Between a motor frame's flat top and the connector box on it there is a gap of 1.2 mm, set by four metal feet of 6.4 mm on a 27 mm square, and this part has to make that joint watertight and oil-proof. With the square's centre as datum and y toward the rear, the box's foot is 39 mm square and extends 4.5 mm further on the -y side, under walls 2.5 mm thick; an earth lug has to lie on bare frame, with its screw at x 0, y -16. The lug is 8 mm wide and reaches 14 mm from the screw, at 55° from x toward the rear. Three motor leads, 2 mm thick and 5.6 mm apart, come up through a slot 20 x 12 mm with 3.5 mm corners at y 8, cut in aluminium 4 mm thick at its thinnest, and must not chafe on its edges, nor may anything stand into the bore below. The yearly need is 20,000.

One piece can do both jobs, sealing the box and lining the slot, and then the lining can't be forgotten or fall into the motor. That rules out cutting it from sheet, so it is moulded in nitrile, which stands oil.

The sheet is 1.5 mm thick, and the feet stop it at 1.2, a squeeze of a fifth. Holes of 7 mm let the feet through to bare metal. A window in the front half leaves the frame bare for the earth lug, with a band of 3 mm round the outside, of which the box's wall presses 2.5 mm, and 2.5 mm beside the feet.

The grommet is a collar with a 1 mm wall that hangs 3.7 mm into the slot. That covers nearly the whole edge and stops short of the bore. Its opening of 18 x 10 mm passes the three leads, which take 13.2 mm side by side.

The model, in FreeCAD:

```python
"""Box gasket.

The origin is the centre of the feet's square, on the frame's top, with y toward the rear. WAY_AT and BOX_AT
are stations along the motor's shaft, positive toward the front; BOX_AT - WAY_AT is the slot's y.
"""

import math
import FreeCAD as App
import Part
from FreeCAD import Vector

GASKET = 1.5
WAY_AT, WAY_WIDE, WAY_LONG, WAY_CORNER = -120, 20, 12, 3.5  # slot for the phase leads
BOX_AT = -112
BOX_WIDE = 39
BOX_CORNER = 1.5
STEP_OUT = 4.5
BOX_FOOT_HOLE = 7
BOX_GASKET_WEB = 3
BOX_GASKET_POST = 5
GROMMET, GROMMET_DEEP = 1, 3.7  # the gasket lines the slot for the leads
POWER = dict(holes=27)  # the receptacle on the box; holes is the side of the feet's square


def turn(points, angle):
    """Points (x, y, and what else they carry) turned about the origin."""
    c, s = math.cos(math.radians(angle)), math.sin(math.radians(angle))
    return [(x * c - y * s, x * s + y * c, *rest) for x, y, *rest in points]


def square(side):
    return [(x * side / 2, y * side / 2) for x, y in ((1, 1), (-1, 1), (-1, -1), (1, -1))]


def outline(corners, z=0):
    """A face through corners (x, y, radius), rounded, at height z."""
    points = [Vector(x, y, z) for x, y, _ in corners]
    arcs = []
    for i, (_, _, radius) in enumerate(corners):
        corner = points[i]
        before = (points[i - 1] - corner).normalize()
        after = (points[(i + 1) % len(points)] - corner).normalize()
        half = before.getAngle(after) / 2
        reach = radius / math.tan(half)
        middle = (before + after).normalize() * (radius / math.sin(half) - radius)
        arcs.append((corner + before * reach, corner + middle, corner + after * reach))
    edges = []
    for i, arc in enumerate(arcs):
        edges.append(Part.LineSegment(arcs[i - 1][2], arc[0]).toShape())
        edges.append(Part.Arc(*arc).toShape())
    return Part.Face(Part.Wire(edges))


def box_corners():
    """The connector box's foot, with its step on the -y side."""
    side, radius = BOX_WIDE / 2, BOX_CORNER
    return [(side, side, radius), (-side, side, radius), (-side, -side - STEP_OUT, radius), (side, -side - STEP_OUT, radius)]


def box_room(inset, post, step=0):
    """The room inside a band as wide as inset, and clear of the four feet's centres by post; step moves its -y edge outward."""
    side, near = BOX_WIDE / 2 - inset, POWER["holes"] / 2 - post
    quarters = [turn([(side, near, 1.5), (near, near, post - 0.5), (near, side, 1.5)], 90 * k) for k in range(4)]
    return [(x, y - step * (y < -side + 0.01), r) for quarter in quarters for x, y, r in quarter]


def way_corners(inset=0):
    """The slot for the phase leads, made smaller by inset all round."""
    x, y, radius = WAY_WIDE / 2 - inset, WAY_LONG / 2 - inset, WAY_CORNER - inset
    middle = BOX_AT - WAY_AT
    return [(x, middle + y, radius), (-x, middle + y, radius), (-x, middle - y, radius), (x, middle - y, radius)]


def make_box_gasket():
    gasket = outline(box_corners()).extrude(Vector(0, 0, GASKET))

    # for the earth lug
    side = BOX_WIDE / 2 - BOX_GASKET_WEB
    window = [c for c in box_room(BOX_GASKET_WEB, BOX_GASKET_POST, STEP_OUT) if c[1] < 0]
    window += [(side, 0, 1.5), (-side, 0, 1.5)]
    gasket = gasket.cut(outline(window).extrude(Vector(0, 0, GASKET)))

    # the grommet for the phase leads
    grommet = outline(way_corners()).extrude(Vector(0, 0, -GROMMET_DEEP))
    gasket = gasket.fuse(grommet).removeSplitter()
    gasket = gasket.cut(outline(way_corners(GROMMET), -GROMMET_DEEP).extrude(Vector(0, 0, 2 * GROMMET_DEEP)))

    for x, y in square(POWER["holes"]):
        gasket = gasket.cut(Part.makeCylinder(BOX_FOOT_HOLE / 2, GASKET, Vector(x, y, 0)))
    return gasket.removeSplitter()


result = make_box_gasket()
Part.show(result)
```
